A small battery toy needs the intermediate gear of its reduction, running free on a 2 mm steel axle at about 320 rpm in a greased, closed case; 200,000 are needed a year. Measured along the axle from the thrust face at 0, a nylon 10-tooth pinion (module 0.5, 20°, shifted out by 0.3 module, axis 9.9 mm away) lies at 4.4 to 8.5 mm and must drive it at 3:1, while a nylon 36-tooth wheel (shifted in by 0.3 module, axis 11.4 mm away) lies at 0.5 to 3.1 mm and is driven at 3.6:1. That wheel slides on to 3.8 mm when its clutch slips at 40 mN m, a 6.3 mm spring surrounds its axis beyond it, and a fixed stop ends the room at 7.0 mm.

The two ratios set 30 teeth for the wheel and 10 for the pinion, moulded as one piece. Acetal runs well against the two nylon mates. Wheel, pinion and bore are all formed in one mould half, which keeps them concentric, and a pin gate feeds the wheel's face.

The pinion is 4.4 mm long, so it stays in mesh over the driven wheel's whole width when the clutch slips. It is shifted out by 0.3 module, which strengthens its roots and leaves about 0.9 mm of wall over the 2.1 mm bore. At slip it carries 40/9 = 4.4 N, or 4.4/(2.6 × 0.5 × 0.25) = 14 MPa.

The wheel is shifted in and reaches a radius of 7.85 mm, so it passes the spring with 11.4 − 7.85 − 3.15 = 0.4 mm to spare. It is 2.2 mm wide, since it carries only a third of the pinion's force. Backlash of 0.14 mm comes off the wheel's teeth. In all the gear is 6.6 mm long, with 0.4 mm of end play.

The part in CadQuery (millimetres):

```python
"""Middle gear. Its axle runs along z, and the thrust face from which the brief measures lies at z = -5.2."""

import math
import cadquery as cq

MODULE, PRESSURE, SHIFT, DEPTH = 0.5, 20, 0.3, 2.45  # pinions are shifted out, wheels in; the teeth are so many modules deep
BACKLASH = 0.14
PINION = 10
MIDDLE = 30
GEAR_BORE = 2.1
MIDDLE_WHEEL_X = (-0.6, 1.6)
MIDDLE_PINION_X = -5


def polar(radius, degrees):
    return radius * math.cos(math.radians(degrees)), radius * math.sin(math.radians(degrees))


def half_tooth(teeth, radius):
    """Half the angle that an involute tooth takes at this radius."""
    pitch, angle, shift = MODULE * teeth / 2, math.radians(PRESSURE), SHIFT if teeth == PINION else -SHIFT
    here = math.acos(min(pitch * math.cos(angle) / radius, 1))
    thick = MODULE * (math.pi / 2 + 2 * shift * math.tan(angle)) - BACKLASH * (teeth != PINION)
    return math.degrees(thick / (2 * pitch) + math.tan(angle) - angle - math.tan(here) + here)


def tip_radius(teeth):
    return MODULE * (teeth / 2 + 1 + (SHIFT if teeth == PINION else -SHIFT))


def spur(teeth, zs):
    """A spur gear between two heights, with a tooth on +x."""
    tip = tip_radius(teeth)
    root = tip - DEPTH * MODULE
    base = max(MODULE * teeth / 2 * math.cos(math.radians(PRESSURE)), root + 0.1)
    middle = (base + tip) / 2

    def point(k, r, way):
        return polar(r, 360 * k / teeth + way * half_tooth(teeth, r))

    outline = cq.Workplane("XY").workplane(offset=min(zs)).moveTo(*point(0, root, -1))
    for k in range(teeth):
        if k > 0:
            outline = outline.lineTo(*point(k, root, -1))
        outline = (
            outline.lineTo(*point(k, base, -1))
            .threePointArc(point(k, middle, -1), point(k, tip, -1))
            .lineTo(*point(k, tip, 1))
            .threePointArc(point(k, middle, 1), point(k, base, 1))
            .lineTo(*point(k, root, 1))
        )
    return outline.close().extrude(max(zs) - min(zs))


result = (
    spur(MIDDLE, MIDDLE_WHEEL_X)
    .union(spur(PINION, (MIDDLE_PINION_X, MIDDLE_WHEEL_X[0])))
    .faces(">Z")
    .workplane(origin=(0, 0, 0))
    .hole(GEAR_BORE)
)
```
